In a micro servo, this reduction gear turns free on a hardened 1.68 shaft that itself turns slowly. It is driven at 65:17 and drives on at 32:9.

Datum: z = 0 is the top of the boss below, 3.1 across; mm.

- Driver: 17 teeth, module 0.15, 20 degrees, shift +0.75, tips 3.06, roots 2.3, up to z 0.70.
- Driven wheel: 32 teeth, module 0.3, 25 degrees, shift -0.55, tips 9.9, z 0.87 to 2.37.
- Both are on a parallel axis 6.15 away, where another 9.9 wheel reaches up to z -0.53.
- The output shaft's lower face is at z 2.67.
- Walls stand 5.05 from the axis.

The shaft comes last in assembly, so the gear must wait on the boss without wandering off. Stall torque is 48 mN m, greased. Bore true to teeth within 0.04. Hobs here start at module 0.3. 100,000 a year.

Fine teeth below our hobs' range and coarse ones beside them make this a metal injection moulding, in one piece of 16MnCr5. It is reamed to 1.70 mm for 0.02 mm of play, then case-hardened.

The wheel has 65 teeth of module 0.15 and is 0.6 mm wide. A recess in its underside, 3.3 mm across and 0.2 mm deep, drops over the 3.1 mm boss. That keeps the gear in place until the shaft arrives, and its floor is the thrust face.

The pinion has 9 teeth of module 0.3, with a shift of 0.55 against undercut. It carries 48 / 1.35 = 36 N. Its root circle is 2.3 mm, just deep enough to clear the driven wheel's tips by 0.05 mm. Round the large bore that leaves a rim of only 0.30 mm.

The height of 2.73 mm leaves 0.14 mm of end play.

CAD program (build123d, mm):

```python
"""Second pinion. In one piece with its wheel, whose recess sits over the journal's boss; z = 0 is the wheel's underside."""

from math import acos, cos, degrees, pi, radians, sin, tan
from build123d import *

JOURNAL_BOSS_D = 3.1
FINE, FINE_ANGLE, FINE_SHIFT, FINE_BACKLASH = 0.15, 20, 0.75, 0.03  # the backlash comes off the wheel, so that the pinion keeps its tip
COARSE, COARSE_ANGLE, COARSE_SHIFT, COARSE_BACKLASH = 0.3, 25, 0.55, 0.02  # off the steel pinion, so that the aluminium wheel keeps its full tooth
FINE_WHEEL_TEETH = 65
PINION_TEETH = 9
WHEEL_TEETH = 32
PINION_D = 3.52
WHEEL_D = 9.9
ROOT_ROUNDING = 0.3  # of the module
ROOT_ROOM = 0.05
FINE_W = 0.6
THIRD_W = 1.5
FIRST_Z = 15.5
WHEEL_GAP = 0.4
OUTPUT_GAP = 0.3
SECOND_Z = FIRST_Z + FINE_W + WHEEL_GAP  # the wheels' undersides
THIRD_Z = SECOND_Z + FINE_W + WHEEL_GAP
OUTPUT_Z = THIRD_Z + THIRD_W + OUTPUT_GAP
END_PLAY = 0.07  # at each thrust face; with all of it taken up, at least 0.09 is left between the wheels
SPIGOT_DEPTH, SPIGOT_PLAY = 0.2, 0.2  # the second gear sits over the journal's boss, which keeps it in place until its shaft comes
EDGE_BREAK = 0.1
SENSOR_BORE = 1.7
UPWARD = (Align.CENTER, Align.CENTER, Align.MIN)


def polar(r, angle):
    return r * cos(radians(angle)), r * sin(radians(angle))


def gear(module, angle, teeth, shift, tip_d, root_d, backlash=0.0):
    """An involute spur gear with round roots, one tooth on +X; each flank is two arcs."""
    alpha, pitch, tip_r, root_r = radians(angle), 360 / teeth, tip_d / 2, root_d / 2
    base_r = module * teeth / 2 * cos(alpha)
    foot_r = max(base_r, root_r + ROOT_ROUNDING * module)
    flank = [foot_r + (tip_r - foot_r) * share for share in (0, 0.1, 0.3, 0.6, 1)]

    def edge(r, tooth, side):
        pressure = acos(min(base_r / r, 1))
        half = (pi / 2 + 2 * shift * tan(alpha) - backlash / module) / teeth + (tan(alpha) - alpha) - (tan(pressure) - pressure)
        return polar(r, tooth * pitch + side * degrees(half))

    outline = []
    for k in range(teeth):
        outline += [*(edge(r, k, -1) for r in flank), polar(tip_r, k * pitch), *(edge(r, k, 1) for r in reversed(flank)), polar(root_r, (k + 0.5) * pitch)]
    outline.append(outline[0])
    with BuildSketch() as sketch:
        add(Face(Wire([Edge.make_three_point_arc(*outline[k:k + 3]) for k in range(0, len(outline) - 1, 2)])))
    return sketch.sketch


def wheel_root_d(module, teeth, shift):
    return module * (teeth - 2.5 + 2 * shift)


def pinion_root_d(module, teeth, wheel_teeth, root_room=ROOT_ROOM):
    """No deeper than the wheel's tips need, which leaves the most rim round the bore."""
    return module * (teeth + wheel_teeth) - WHEEL_D - 2 * root_room


def fine_wheel_teeth():
    return gear(FINE, FINE_ANGLE, FINE_WHEEL_TEETH, -FINE_SHIFT, WHEEL_D, wheel_root_d(FINE, FINE_WHEEL_TEETH, -FINE_SHIFT), FINE_BACKLASH)


def pinion_teeth(root_room=ROOT_ROOM):
    return gear(COARSE, COARSE_ANGLE, PINION_TEETH, COARSE_SHIFT, PINION_D, pinion_root_d(COARSE, PINION_TEETH, WHEEL_TEETH, root_room), COARSE_BACKLASH)


def running_bore(d, bottom, top):
    """A gear's bore, with a lead-in at each end."""
    with BuildPart() as hole:
        with BuildSketch(Plane.XZ):
            Polygon((0, bottom), (d / 2 + EDGE_BREAK, bottom), (d / 2, bottom + EDGE_BREAK), (d / 2, top - EDGE_BREAK), (d / 2 + EDGE_BREAK, top), (0, top), align=None)
        revolve(axis=Axis.Z)
    return hole.part


top = OUTPUT_Z - END_PLAY - SECOND_Z
with BuildPart() as pinion:
    extrude(fine_wheel_teeth(), amount=FINE_W)
    extrude(pinion_teeth(), amount=top)
    Cylinder((JOURNAL_BOSS_D + SPIGOT_PLAY) / 2, SPIGOT_DEPTH, align=UPWARD, mode=Mode.SUBTRACT)
    add(running_bore(SENSOR_BORE, SPIGOT_DEPTH, top), mode=Mode.SUBTRACT)

result = pinion.part
```
